This is the visible top of a box-shaped hand coffee mill. It closes the walls and carries a riveted dome that holds the crank's upper bearing.

Datum: upper face of the weld flanges on the front and back walls, and the box's centre.

- Walls: 100 mm square outside, 0.6 mm thick, corners bevelled by 4.5 mm.
- Weld flanges: front and back, 84 mm wide, reaching 11 mm in from the wall's outer face.
- The side walls have no flange at the top; their raw edges stand 0.73 mm above the datum.
- Dome flange: 83 mm across, seated 2.4 mm above the datum. Its 2 mm rivets sit on radius 38.3 at 0°, 60°, 120° and 180°, with a lid pivot, also 2 mm, at (36.0, -13.0).
- Hopper flange: 84.6 mm across, 0.6 mm thick, welded underneath and sharing those rivets. Mouth about 65 mm.

The crank can load the dome with 70 N sideways, 23 mm above its seat. Stay within 140 mm square. Traditional look; wiped clean; 50,000 a year.

A single drawn sheet does the job: DC01, 0.6 mm, blanked, drawn in two steps, trimmed, pierced, deburred and painted after welding.

The round seat is raised 1.8 mm above the field. Without it the hopper's flange, 42.3 mm in radius, would run into the wall flanges, which begin 39 mm from the centre. The 45° step round the seat also stiffens the sheet where the dome's 1.6 N m of tipping arrives.

A bead 0.8 mm high follows the line of the walls. Its hollow underside takes the raw edges of the side walls with 0.07 mm to spare above their middle and 0.03 mm at their corners, so they are hidden and located.

The rim steps down and out to 126 mm square with clipped corners, and covers the wall joint. Its edges are rounded, from 1.5 to 4 mm outside, so that the sheet draws without tearing. Its lower edge is a cut 0.6 mm thick, 13 mm out from the walls, just where fingers lift and wipe the mill; left bare and square, it could cut them. So it is brushed all round before welding, which takes off the burr and rounds both its corners to between 0.1 and 0.2 mm. The model has 0.15 mm, with a flat of 0.3 mm left between them. The 65 mm mouth and five 2.1 mm holes are pierced last, so drawing cannot distort them.

CAD program (FreeCAD, mm):

```python
"""Top plate. Here z = 0 is the rim's lower edge, 7.6 mm below the brief's datum."""

import FreeCAD as App
import Part
from FreeCAD import Vector
from math import cos, radians, sin, sqrt, tan


def polar(radius, angle):
    return radius * cos(radians(angle)), radius * sin(radians(angle))


SHEET = 0.6
PRESS_R = 1.2
BEAD_R = 2.6
GROOVE_RISE = 0.8
BOX = 100
BEVEL = 4.5
RIM_Z = 93
FIELD_Z = 101.2
SEAT_Z = 103
GROOVE = (BOX - SHEET, BOX - SHEET, BEVEL - SHEET * (1 - sqrt(0.5)), GROOVE_RISE)
TOP_STEPS = [(126, 8.5, 3.5, 4.3, 0, 2.8, 0), (115.6, 8, 6, 3.9, 35, 4, 1.5)]
SEAT_D, MOUTH_D = 86.5, 65
EDGE_R = 0.15  # both corners of the rim's cut edge, deburred by brushing: 0.1 to 0.2
FLANGE_D = 83
SPLIT_Y = -9.5
SPLIT_GAP = 0.3
RIVET_HOLE = 2.1
RIVET_R = 38.3
RIVET_AT = [polar(RIVET_R, a) for a in range(0, 181, 60)]
PIVOT_EYE = FLANGE_D / 2 - RIVET_R
PIVOT_Y = SPLIT_Y - SPLIT_GAP - PIVOT_EYE
PIVOT_AT = (sqrt(RIVET_R**2 - PIVOT_Y**2), PIVOT_Y)


def clipped(width, height, clip, radius, z=0, inset=0):
    """A rectangle with clipped, softened corners."""
    cut_back = clip + radius * tan(radians(22.5))
    side_x, side_y = width / 2 - radius, height / 2 - cut_back
    end_x, end_y = width / 2 - cut_back, height / 2 - radius
    centres = [
        (side_x, side_y),
        (end_x, end_y),
        (-end_x, end_y),
        (-side_x, side_y),
        (-side_x, -side_y),
        (-end_x, -end_y),
        (end_x, -end_y),
        (side_x, -side_y),
    ]
    arcs = [
        Part.makeCircle(radius - inset, Vector(x, y, z), Vector(0, 0, 1), 45 * i, 45 * (i + 1))
        for i, (x, y) in enumerate(centres)
    ]
    edges = []
    for last, arc in zip(arcs[-1:] + arcs[:-1], arcs):
        edges += [Part.makeLine(last.Vertexes[-1].Point, arc.Vertexes[0].Point), arc]
    return Part.Wire(edges)


def radius_arc(start, end, radius):
    """An arc in the XZ plane, bulging to the left of its travel if radius > 0."""
    chord = end - start
    bulge = abs(radius) - sqrt(radius**2 - chord.Length**2 / 4)
    if radius < 0:
        bulge = -bulge
    left = Vector(-chord.z, 0, chord.x) / chord.Length
    return Part.Arc(start, (start + end) / 2 + left * bulge, end).toShape()


def beaded(sheet, place, width, height, clip, rise):
    """The sheet with a bead frame pressed up out of its face at place."""
    crest = PRESS_R + SHEET
    half = sqrt(rise * (2 * (PRESS_R + crest) - rise))
    turn = PRESS_R / (PRESS_R + crest)
    x, z = half * (1 - turn), rise * turn
    under_x, under_z = half - x, rise - z - SHEET
    path = clipped(width, height, clip, BEAD_R)

    def at(px, pz):
        return Vector(width / 2 + px, 0, pz)

    section = Part.makePolygon(
        [at(-half, 0), at(half, 0), at(half, -SHEET), at(-half, -SHEET), at(-half, 0)]
    )
    band = path.makePipeShell([section], True, False)
    section = Part.Wire(
        [
            radius_arc(at(-half, 0), at(-x, z), -PRESS_R),
            radius_arc(at(-x, z), at(x, z), crest),
            radius_arc(at(x, z), at(half, 0), -PRESS_R),
            Part.makeLine(at(half, 0), at(half, -SHEET)),
            radius_arc(at(half, -SHEET), at(under_x, under_z), crest),
            radius_arc(at(under_x, under_z), at(-under_x, under_z), -PRESS_R),
            radius_arc(at(-under_x, under_z), at(-half, -SHEET), crest),
            Part.makeLine(at(-half, -SHEET), at(-half, 0)),
        ]
    )
    bead = path.makePipeShell([section], True, False)
    return sheet.cut(band.translated(place)).fuse(bead.translated(place)).removeSplitter()


def levels(form):
    """The horizontal flat faces, lowest first."""
    flat = [
        f
        for f in form.Faces
        if isinstance(f.Surface, Part.Plane) and abs(f.Surface.Axis.z) > 0.9999
    ]
    return sorted(flat, key=lambda f: f.CenterOfMass.z)


def root_fillet(form, radius):
    """Fillet the foot of the topmost step, where it meets the ledge below."""
    ledge = levels(form)[-2]
    inner = [w for w in ledge.Wires if not w.isSame(ledge.OuterWire)]
    return form.makeFillet(radius, inner[0].Edges)


def stepped(steps):
    """The solid form of a stepped rim, standing on z = 0."""
    form = None
    z = 0
    for width, clip, corner, height, slope, top_r, root_r in steps:
        top = z + height
        inset = height * tan(radians(slope))
        foot = clipped(width, width, clip, corner, z)
        head = clipped(width, width, clip, corner, top, inset)
        step = Part.makeLoft([foot, head], True, True)
        form = form.fuse(step).removeSplitter() if form else step
        if root_r:
            form = root_fillet(form, root_r)
        form = form.makeFillet(top_r, levels(form)[-1].Edges)
        z = top
    return form


def top_pressing():
    field = FIELD_Z - RIM_Z
    rise = SEAT_Z - FIELD_Z
    seat = Part.makeCone(SEAT_D / 2 + rise, SEAT_D / 2, rise, Vector(0, 0, field))
    top = stepped(TOP_STEPS).fuse(seat).removeSplitter()
    top = root_fillet(top, PRESS_R)
    top = top.makeFillet(PRESS_R + SHEET, levels(top)[-1].Edges).Solids[0]
    top = top.makeThickness([levels(top)[0]], -SHEET, 0.0001, True, False, 0, 0)
    return beaded(top, Vector(0, 0, field), *GROOVE)


top = top_pressing()
top = top.makeFillet(EDGE_R, levels(top)[0].Edges)
depth = SEAT_Z - RIM_Z + 1
holes = [Part.makeCylinder(MOUTH_D / 2, depth)]
for x, y in [*RIVET_AT, PIVOT_AT]:
    holes.append(Part.makeCylinder(RIVET_HOLE / 2, depth, Vector(x, y, 0)))
top = top.cut(holes)

result = top
Part.show(result)
```
